A small air cylinder taps a stylus arm up and down, 90 times a minute or more. The arm runs on its own guides, which never line up perfectly with the cylinder. This part links the two.

The datum is the arm's underside, on the cylinder's axis.

- The arm is 8 mm thick there, and may have a plain hole of up to 9 mm.
- The piston rod comes from above. It has an M4 thread, and its end is 8 mm above the datum.
- A fixed shelf is 21 mm above the datum when the arm is up. A 2 mm lock nut on the rod must fit under it too.
- The cylinder pushes with up to 55 N and pulls with up to 46 N.
- The rod may take no side load from an offset of 0.2 mm.
- Lost motion up and down is 0.2 mm at most.
- 120 a year.

The link must be stiff along the axis and loose across it. So I make a stepped bush that stands in the arm's hole with play: a round neck, with a hexagon above as its head. It is turned from C360 brass hexagon bar and nickel plated.

The neck is 8 mm across. In a hole of 8.5 mm it can shift 0.25 mm any way, which covers the offset. It is 8.1 mm long in an 8 mm arm, so when a washer and screw close it from below, 0.1 mm stays free and the arm isn't clamped.

The hexagon is 10 mm across flats and 8 mm high, and gives a spanner hold while the lock nut is tightened. It bears on about 30 mm² of the arm: 55 N makes 1.8 MPa.

One M4 thread runs right through the 16.1 mm length. The rod takes the upper 8.1 mm, the screw the lower part. With the lock nut the stack ends 2.9 mm below the shelf.

CAD program (FreeCAD, mm):

```python
"""Rod coupler. The piston rod is screwed into its hexagon; the arm hangs on a washer under its neck, which ends on z = 0."""

import math

import FreeCAD as App
import Part
from FreeCAD import Vector

LEAD_IN = 0.5
ARM_T = 8
COUPLER_FLATS = 10
COUPLER_H = 8
COUPLER_D = 8
COUPLER_PLAY = 0.1

COUPLER_NECK = ARM_T + COUPLER_PLAY
COUPLER_L = COUPLER_NECK + COUPLER_H


def hexagon(flats, low, high):
    radius = flats / 2 / math.cos(math.radians(30))
    corners = [
        Vector(radius * math.cos(math.radians(60 * i)), radius * math.sin(math.radians(60 * i)), low)
        for i in range(6)
    ]
    outline = Part.makePolygon(corners + [corners[0]])
    return Part.Face(outline).extrude(Vector(0, 0, high - low))


lead_in = Part.makeCone(COUPLER_D / 2 - LEAD_IN, COUPLER_D / 2, LEAD_IN)
neck = Part.makeCylinder(COUPLER_D / 2, COUPLER_NECK - LEAD_IN, Vector(0, 0, LEAD_IN))
coupler = neck.multiFuse([lead_in, hexagon(COUPLER_FLATS, COUPLER_NECK, COUPLER_L)])
coupler = coupler.cut(Part.makeCylinder(4 / 2, COUPLER_L))

result = coupler.removeSplitter()
Part.show(result)
```
